- This is the moving top of a scanning stage. It carries sample holders round a 45 mm square light opening with R10 corners.
- Datum: centre of the stage's base, z up, in mm. Top face at z 26.
- Holders: M2.5 screws on a 62 square, at 0 and ±19 along each side, except (19, 31). Two 2 mm pins at (25, -25) and (-25, 25).
- Lifters: four pads, 4.4 x 10.2, tops at z 20.6. Three lie along the diagonals, from 30.6 to 40.8 from the centre, each with an M2 screw from below, 32.5 from the centre, at (+,-), (-,-) and (-,+). The fourth lies along y, from y 25.5 to 35.7, and has M2.5 threads at (14.5, 27.5) and (14.5, 33.5).
- Surrounding well: 80 across the sides, 86.9 across the cut corners, with ledges at z 19.75 beyond x = ±39.2. Sideways and downward moves must stop there after 0.25. Four M2 stop screws come from below at (±37.2, -15.35), (-37.2, 15.35) and (37.2, 20.2).
- Tube round the light, on the part below: top at z 18.
- Load 0.8 kg; pushes of 150 N. It rides on the moving axes, so keep it light.
- 300 a year, clean-room air.

Everything here rides on the axes below, so I use aluminium, 7075-T6, milled from both sides and anodised. The plate is 6 mm thick. That takes M2.5 threads 3.7 mm deep with their drill run-out and still leaves about 1.2 mm closed below, so no chips fall into the drives.

The outline is an octagon 78 mm across, 1 mm clear of the well. Only a low rim, 1.2 mm high, reaches out to 79.5 mm. It meets the wall after 0.25 mm, and with its underside at z 20 it meets the ledges after the same distance.

Slots 0.6 mm deep underneath drop over the four lifter pads and key them. The fourth pad's two screws come from above, with heads sunk 3.1 mm so that a holder lies flat. A lip 1.2 mm thick continues the light opening down to z 18.5, 0.5 mm above the tube, so the downward stop acts first.

The model, in build123d:

```python
"""Platform. The solid's z 0 is the plate's underside, at z 20 of the stage; x and y are the stage's.

The Z actuators, each in its bridge, are the lifters; the carrier is the part that they stand on.
"""

from math import radians, sqrt, tan
from build123d import *

PITCH = {2: 0.4, 2.5: 0.45, 3: 0.5}
CLEAR = {2: 2.4, 2.5: 2.9, 3: 3.4}
DRILL_POINT = 140
EDGE_BREAK = 0.2
APERTURE, APERTURE_R = 45, 10
GAP = 1  # all round the platform
CUTTER_R = 3.2  # the rim's corners, rounded like those of the well
TUBE_WALL = 1.2
FLOOR = 9.5
PLATFORM, PLATFORM_CORNER, PLATFORM_R = 78, 18, 1
TOP, LIP_Z = 26, 18.5  # the upper aperture wall
PLATFORM_T = 6
LOAD_ROW, LOAD_STEP = 31, 19  # ISO 261 M2.5 threads for the sample holder
LOAD_THREAD = 3.7
DOWEL, DOWEL_AT = 2, 25  # H7, for ISO 2338 pins
DOWEL_DEPTH, DOWEL_PILOT, DOWEL_DRILLED = 3.5, 1.8, 4.1  # blind
LIFT_X, LIFT_Y, LIFT_PITCH = 14.5, 27.5, 6  # the two screws on the Z bridge
HEAD_BORE, HEAD_DEPTH = 5, 3.1
EAR_THREAD, STOP_THREAD = 3.7, 4
SIDE_STOP, RIM_H = 0.25, 1.2  # a rim low on the platform
STOP_X, STOP_Y, STOP_ODD_Y = 37.2, 15.35, 20.2  # one makes way for the cable clamp
BRIDGE_W = 6
PAD_L = 4.4
Z_SEAT, SEAT_R, SEAT_RUNOUT = 0.6, 1.1, 0.9  # slots in carrier and platform key the pads
FOOT_PLAY, EAR_PLAY = 0.05, 0.1  # in those slots
FOOT_W = 4.3
EAR_W = 10.2  # the upper pad reaches out to one side
CORNER_AT, EAR_HOLE = 37.8, -5.3  # three stand on the diagonals and are screwed from below
Z_HOLES = (1, 1 - LIFT_PITCH)  # the fourth, under the platform's two screws
COVER_GAP = 0.6
PLATFORM_Z = TOP - PLATFORM_T
CAVITY = PLATFORM / 2 + GAP
Z_MIDDLE = (PLATFORM_Z + FLOOR) / 2
Z_ACTUATOR = Location((LIFT_X, LIFT_Y + Z_HOLES[0], Z_MIDDLE), (90, 0, 0))
CORNER_ACTUATORS = [Rot(0, 0, a) * Location((0, -CORNER_AT, Z_MIDDLE), (90, 0, 0)) for a in (-135, -45, 45)]
LIFTERS = [Z_ACTUATOR, *CORNER_ACTUATORS]


def point(place, x=0, y=0, z=0):
    """A point of a placed piece, in the product's frame."""
    return tuple(round(v, 3) for v in (place * Pos(x, y, z)).position)


def four(x, y):
    return [(x, y), (-x, y), (-x, -y), (x, -y)]


STOP_SCREWS = [(STOP_X, STOP_ODD_Y), *four(STOP_X, STOP_Y)[1:]]
EAR_SCREWS = [point(a, z=EAR_HOLE)[:2] for a in CORNER_ACTUATORS]
LIFT_SCREWS = [(LIFT_X, LIFT_Y), (LIFT_X, LIFT_Y + LIFT_PITCH)]
DOWELS = [(DOWEL_AT, -DOWEL_AT), (-DOWEL_AT, DOWEL_AT)]
LOAD_HOLES = [point(Rot(0, 0, a), x, LOAD_ROW)[:2]  # the two screws take the place of the first
              for a in range(0, 360, 90) for x in (LOAD_STEP, 0, -LOAD_STEP)][1:]


def octagon(x, y, cut, r):
    half = [(cut - x, -y), (x - cut, -y), (x, cut - y), (x, y - cut)]
    return [(s * u, s * v, r) for s in (1, -1) for u, v in half]


def oblong(length, width, r, x=0, y=0):
    return [(x - u, y - v, r) for u, v in four(length / 2, width / 2)]


def round_platform(by, r, x=None):
    """The platform's octagon grown all round, and cut back to x at the sides if that is given."""
    y = PLATFORM / 2 + by
    diagonal = PLATFORM - PLATFORM_CORNER + by * sqrt(2)
    return octagon(x or y, y, (x or y) + y - diagonal, r)


def across(place, width, z0, z1, r):
    """A slot that crosses under or over a Z actuator, from z0 to z1 of its bridge."""
    return [(*point(place, x, 0, z)[:2], r) for x, z, _ in reversed(oblong(width, z1 - z0, r, 0, (z0 + z1) / 2))]


PLATFORM_OUTLINE = round_platform(0, PLATFORM_R)
RIM_OUTLINE = octagon(CAVITY - SIDE_STOP, CAVITY - SIDE_STOP, PLATFORM_CORNER + GAP, CUTTER_R)
APERTURE_OUTLINE, TUBE_OUTLINE, COVER_OPENING = (
    oblong(APERTURE + 2 * by, APERTURE + 2 * by, APERTURE_R + by) for by in (0, TUBE_WALL, TUBE_WALL + COVER_GAP))
FOOT_SEATS, EAR_SEATS = (
    [across(a, PAD_L + play, z - SEAT_RUNOUT, z + width + SEAT_RUNOUT, SEAT_R) for a in LIFTERS]
    for z, width, play in ((-BRIDGE_W / 2, FOOT_W, FOOT_PLAY), (BRIDGE_W / 2 - EAR_W, EAR_W, EAR_PLAY)))


def profile(outline):
    with BuildSketch() as sketch:
        Polygon(*[(x, y) for x, y, _ in outline], align=None)
        for x, y, r in outline:
            if r:
                fillet(sketch.vertices().sort_by_distance((x, y, 0))[0], r)
    return sketch.sketch


def drill_tip(d):
    return d / 2 / tan(radians(DRILL_POINT / 2))


def pilot_depth(m, thread):
    return round(thread + 1.6 * PITCH[m], 1)


def drilled(d, depth):
    """The room that a drill leaves under z = 0."""
    with BuildPart() as hole:
        with BuildSketch(Plane.XZ):
            Polygon((0, 0), (0, -depth - drill_tip(d)), (d / 2, -depth), (d / 2, 0), align=None)
        revolve(axis=Axis.Z)
    return hole.part


def tapped(m, thread):
    """The room of a blind thread under z = 0."""
    with BuildPart() as hole:
        Cylinder(m / 2, thread, align=DOWN)
        add(drilled(m - PITCH[m], pilot_depth(m, thread)))
    return hole.part


DOWN = (Align.CENTER, Align.CENTER, Align.MAX)
FLIP = Rot(180, 0, 0)

with BuildPart() as platform:
    extrude(profile(PLATFORM_OUTLINE), PLATFORM_T)
    extrude(profile(RIM_OUTLINE), RIM_H)
    extrude(profile(TUBE_OUTLINE), LIP_Z - PLATFORM_Z)
    extrude(profile(APERTURE_OUTLINE), PLATFORM_T, both=True, mode=Mode.SUBTRACT)
    chamfer(platform.edges().group_by(Axis.Z)[-1], EDGE_BREAK)
    with Locations(Pos(Z=PLATFORM_T)):
        with Locations(*LOAD_HOLES):
            add(tapped(2.5, LOAD_THREAD), mode=Mode.SUBTRACT)
        with Locations(*DOWELS):
            Cylinder(DOWEL / 2, DOWEL_DEPTH, align=DOWN, mode=Mode.SUBTRACT)
            add(drilled(DOWEL_PILOT, DOWEL_DRILLED), mode=Mode.SUBTRACT)
        with Locations(*LIFT_SCREWS):
            CounterBoreHole(CLEAR[2.5] / 2, HEAD_BORE / 2, HEAD_DEPTH)
    # Underside: seats and threads for the Z actuators, threads for the stops
    with BuildSketch():
        add([profile(seat) for seat in EAR_SEATS])
    extrude(amount=Z_SEAT, mode=Mode.SUBTRACT)
    for places, z, thread in ((EAR_SCREWS, Z_SEAT, EAR_THREAD), (STOP_SCREWS, 0, STOP_THREAD)):
        with Locations(*places), Locations(Pos(Z=z) * FLIP):
            add(tapped(2, thread), mode=Mode.SUBTRACT)

result = platform.part
```
